Seven joints of a walking robot share one hollow drive, so we need 1,050 output flanges a year. The flange passes up to 200 N m, both ways, from a pin carrier to the next link.

Heights count from the drive's mounting face, plus toward the link. A 50 × 80 × 13 crossed-roller bearing lies from −14.5 to −1.5. The carrier fills its bore up to −12.5 and brings, alternating on a 41 mm circle, six M4 screws with tips at −5.2 and six 5 mm pins up to −7.3. A 17 × 30 × 7 rotor bearing ends at −5.3. A bonded cable tube, 13 mm outside and 12 inside, reaches 1.7. A seal runs on 60 mm diameter near the mounting face. The link lands at 10, with a 22 mm recess 2.5 deep, six M5 screws, and two 5 mm dowels that enter the flange by 6, all on 46 mm. Keep it light.

Two bearings have to run true to each other here, so I turn the flange and cut both seats in one chucking. At 200 N m each link dowel takes 200 / 0.046 = 4.3 kN, or 145 MPa over 5 × 6 mm, which 7075-T6 bears at a third of steel's weight.

A 60 mm hub forms the shoulder on the bearing's inner ring and is also the seal's track. Bare 7075 is too soft for the seal's lip, which would wear a groove in it. So I give that track a hard-anodised layer of 30 µm, polished to Ra 0.4, and have all the rest masked. On the link's spigot the layer would add 0.03 mm to the diameter and use up most of its 0.04 mm play. The 50.01 mm journal stops at −12.3, 0.2 short of the carrier, so the carrier's screws squeeze the ring and not the flange. The rotor bearing has a 29.99 mm seat, and the cable tube butts against a step where the bore narrows from 13.04 to 12.

The link's M5 threads sit over the pins' shallow holes, 30 degrees from the carrier's M4 threads. In line with those, the two core drills would come within 2 mm of each other. The link's dowel holes are 7 deep, and a 21.96 mm spigot centres the link.

The model, in CadQuery:

```python
"""Output flange M. The output bearing's inner ring is clamped between its shoulder and the pin carrier. The cable tube butts against a step in its bore."""

import math
import cadquery as cq

SNUG = 0.01  # interference at a rolling bearing's seat: k5 on a shaft and N7 in a bore
SLIP = 0.04  # a turned pilot or a bonded seat is this much under its hole
NIP = 0.2  # a clamping flange stands this far off its seat, so that its screws squeeze the bearing at any width
LEAD = 0.4  # lead-in chamfer
EASE = 0.2  # chamfer at the mouth of the cable tube's bore
PITCH = {2: 0.4, 2.5: 0.45, 3: 0.5, 4: 0.7, 5: 0.8, 6: 1, 8: 1.25}
BUTTON_HEAD = {2.5: 4.7, 3: 5.7, 4: 7.6, 5: 9.5, 6: 10.5, 8: 14}  # ISO 7380
SCREW_LENGTHS = (6, 8, 10, 12, 14, 16, 20, 25, 30)


class M:
    """One size of joint module. Its mounting face is z = 0 and its output points to +z."""

    carrier = (4, 6, 5, 41, 2)  # on the flange: thread, count of screws and of pins, pin diameter, circle, height of its spigot
    roller = (50, 80, 13, 65)  # crossed-roller bearing: bore, diameter, width, diameter of the inner ring
    ball = (17, 30, 7, 21.2)  # rotor bearings: bore, diameter, width, diameter of the inner ring
    ball_set = (1, 0, 2)  # how many at each end; how deep the front ones are sunk in the flange, and the rear ones in the bulkhead
    tube = (12, 13)  # cable tube: bore, diameter
    hub = (60, 10, 22)  # diameter, height, pilot
    out = (5, 6, 46)  # flange screws: thread, count, circle
    dowel = (5, 12, 46)  # two in the flange: diameter, length, circle

    lip, pilot_h, carrier_t = 1.5, 2, 3
    roller_z = -lip - roller[2]
    flange_z = roller_z + carrier[4] + NIP
    carrier_z = roller_z - carrier_t
    balls_w = ball_set[0] * ball[2]
    nose_z = flange_z + ball_set[1] + balls_w
    tube_z = min(nose_z + 7, hub[1] + 1)


PIN_DEPTH = 5
RELIEF = 0.5  # a shoulder stands this far off the bearing ring that it mustn't touch


def holes(count, circle, turn, d, start, end):
    """Cutters evenly spaced on a bolt circle."""
    return (
        cq.Workplane("XY", origin=(0, 0, start))
        .polarArray(circle / 2, turn, 360, count)
        .circle(d / 2)
        .extrude(end - start)
    )


def tapped(count, circle, turn, d, face, end):
    """Blind threads, with the core drill two pitches deeper."""
    core_end = end + math.copysign(2 * PITCH[d], end - face)
    core = holes(count, circle, turn, d - PITCH[d], face, core_end)
    return core.union(holes(count, circle, turn, d, face, end))


def turned(*corners):
    """Revolves a section about z; its corners are (diameter, z) or (diameter, z, chamfer)."""
    points, section = [cq.Vector(c[0] / 2, c[1]) for c in corners], []
    for k, (p, corner) in enumerate(zip(points, corners)):
        if len(corner) > 2:
            for q in (points[k - 1], points[(k + 1) % len(points)]):
                section.append(p + (q - p).normalized() * corner[2])
        else:
            section.append(p)
    return (
        cq.Workplane("XZ")
        .polyline([(p.x, p.y) for p in section])
        .close()
        .revolve(360, (0, 0, 0), (0, 1, 0))
    )


def carrier_screw(m):
    """Length, and the level that its sunk head bears on."""
    d = m.carrier[0]
    high = 0.55 * d if d in BUTTON_HEAD else d
    level = m.carrier_z + high + 0.1
    return longest(m.flange_z - level + d + 3.2), level


def longest(room):
    return max(n for n in SCREW_LENGTHS if n <= room + 1e-6)


m = M

# The seal's track, on hub_d, is hard-anodised 30 µm thick and polished to Ra 0.4; all the rest is masked
(hub_d, top, pilot), journal = m.hub, m.roller[0] + SNUG
bore, race, floor = m.tube[1] + SLIP, m.ball[1] - SNUG, m.nose_z
(length, level), thread = carrier_screw(m), m.carrier[0]
_, count, pin_d, circle, _ = m.carrier

result = (
    turned(
        (m.tube[0], top + m.pilot_h, LEAD), (pilot - SLIP, top + m.pilot_h, LEAD), (pilot - SLIP, top),
        (hub_d, top, LEAD), (hub_d, -m.lip), (journal, -m.lip),
        (journal, m.flange_z, LEAD), (race, m.flange_z, LEAD), (race, floor),
        (m.ball[1] - 1.6, floor), (m.ball[1] - 1.6, floor + RELIEF),
        (bore, floor + RELIEF, EASE), (bore, m.tube_z), (m.tube[0], m.tube_z),
    )
    .cut(tapped(m.out[1], m.out[2], 180 / m.out[1], m.out[0], top, top - m.out[0] - 3.1 - 1.5 * PITCH[m.out[0]]))
    .cut(holes(2, m.dowel[2], 0, m.dowel[0], top, top - m.dowel[1] / 2 - 1))
    .cut(tapped(count, circle, 0, thread, m.flange_z, level + length + 1.6 * PITCH[thread]))
    .cut(holes(count, circle, 180 / count, pin_d, m.flange_z, m.flange_z + PIN_DEPTH + 0.6))
)
```
